- Drives a wheel in a robot's forearm at one third of its own speed, and passes out of an oil-filled gear room into a dry housing.
- Along its axis, z = 0 is the near face of the wheel: 90 teeth, module 1.5, 16 wide, with its axis 90 mm away.
- Lip seal: 26 bore, from z = 20 to 27. The part enters it from the gear side.
- Two 6004 bearings, 20 bore and 12 wide, start at z = 29 and 53.
- A jaw coupling hub, 19 bore with a 6 mm keyway, sits from z = 70 to 95.
- Peak torque is 14 N m both ways, at up to 4,500 rpm.
- Make 300 a year.

A 3 to 1 pair on 90 mm centres gives 30 teeth of module 1.5. They are 18 wide, so they cover the 16 mm wheel by 1 on each side. Peak tooth force is 14 / 0.0225 = 620 N.

Gear and shaft are one piece. A separate pinion would need a keyway, and oil could creep along it past the seal.

Behind the teeth comes a 26 mm seal journal. It ends in a 20° cone down to 23.4, which opens the lip as the part slides in and still leaves a shoulder for the first bearing. The 20 mm seat carries both bearings, held by a circlip in a 19 mm groove. The last 26 mm are 19 across, with a key seat 20 long.

The blank is turned from 16MnCr5, its key seat milled and its teeth hobbed. It is then case-hardened for tooth wear, and the seats and cone are ground.

The model, in CadQuery:

```python
"""Pinion 4. In one with its shaft, so that no keyway passes the seal.
Here z = 0 is the free face of its teeth, 1 mm ahead of the wheel's near face: every z is 1 more than in the brief."""

import math
import cadquery as cq

MOTOR_SHAFT, MOTOR_KEY = 19, 6
SEAL_WIDTH = 7
GEAR_MODULE, PINION_TEETH = 1.5, 30
GEAR_GAP = 3  # from the teeth to the cartridge, which holds the seal and the bearings
BACKLASH = 0.08
SHAFT_BEARING, PINION_SEAL, CIRCLIP = (20, 42, 12), (26, 47, SEAL_WIDTH), (19, 23.2, 1.2)  # 6004-2RS, DIN 3760 and DIN 471: bore, outside, width
SEAL_LEAD_IN = (23.4, 3.6)  # DIN 3760, 20 degrees: the diameter at which the pinion enters its seal, and the cone's length
CARTRIDGE_LENGTH = 45


def polar(r, angle):
    return r * math.cos(math.radians(angle)), r * math.sin(math.radians(angle))


def teeth(module, count):
    """The outline of an involute spur gear, 20 degrees, with a tooth on +x."""
    pitch, pressure = module * count / 2, math.radians(20)
    base, tip, root = pitch * math.cos(pressure), pitch + module, pitch - 1.25 * module

    def roll(r):
        a = math.acos(min(base / r, 1))
        return math.tan(a) - a

    def half(r):
        return math.degrees((math.pi * module / 2 - BACKLASH) / (2 * pitch) + roll(pitch) - roll(r))

    def on(r, side, k):
        return polar(r, k * 360 / count + side * half(r))

    low = max(base, root)
    middle = (2 * low + tip) / 3
    wire = cq.Workplane("XY").moveTo(*on(root, -1, 0))
    for k in range(count):
        if k > 0:
            wire = wire.lineTo(*on(root, -1, k))
        if root < low:
            wire = wire.lineTo(*on(low, -1, k))
        wire = (
            wire.threePointArc(on(middle, -1, k), on(tip, -1, k))
            .lineTo(*on(tip, 1, k))
            .threePointArc(on(middle, 1, k), on(low, 1, k))
        )
        if root < low:
            wire = wire.lineTo(*on(root, 1, k))
    return wire.close()


PINION_WIDTH = 18
KEY_LENGTH, KEY_DEPTH, KEY_INSET = 20, 3.5, 13  # DIN 6885 A 6 x 6; its middle from the shaft's end
HUB_LENGTH = 25
CARTRIDGE_START = PINION_WIDTH + GEAR_GAP  # along the pinion, from its free face
PINION_NECK, PINION_GROOVE = CARTRIDGE_START + SEAL_WIDTH + 2, CARTRIDGE_START + CARTRIDGE_LENGTH
PINION_TAIL = PINION_GROOVE + 4
PINION_END = PINION_TAIL + HUB_LENGTH + 1
GROOVE_WIDTH = 1.3
CHAMFER = 0.3

seal_r, bearing_r, coupling_r = PINION_SEAL[0] / 2, SHAFT_BEARING[0] / 2, MOTOR_SHAFT / 2
entry, long = SEAL_LEAD_IN

# (radius, height) corners of the shaft
profile = [
    (0, PINION_WIDTH),
    # From the teeth down the lead-in to the bearing's shoulder
    (seal_r, PINION_WIDTH),
    (seal_r, PINION_NECK - long),
    (entry / 2, PINION_NECK),
    # bearings and circlip
    (bearing_r, PINION_NECK),
    (bearing_r, PINION_GROOVE),
    (CIRCLIP[0] / 2, PINION_GROOVE),
    (CIRCLIP[0] / 2, PINION_GROOVE + GROOVE_WIDTH),
    (bearing_r, PINION_GROOVE + GROOVE_WIDTH),
    (bearing_r, PINION_TAIL - CHAMFER),
    (bearing_r - CHAMFER, PINION_TAIL),
    # coupling
    (coupling_r, PINION_TAIL),
    (coupling_r, PINION_END - CHAMFER),
    (coupling_r - CHAMFER, PINION_END),
    (0, PINION_END),
]
shaft = (
    cq.Workplane("XZ")
    .polyline([(-r, z) for r, z in profile])
    .close()
    .revolve(360, (0, 0), (0, 1))
)

key_seat = (
    cq.Workplane("YZ", origin=(coupling_r - KEY_DEPTH, 0, PINION_END - KEY_INSET))
    .slot2D(KEY_LENGTH, MOTOR_KEY, 90)
    .extrude(KEY_DEPTH + 1)
)

result = teeth(GEAR_MODULE, PINION_TEETH).extrude(PINION_WIDTH).union(shaft).cut(key_seat)
```
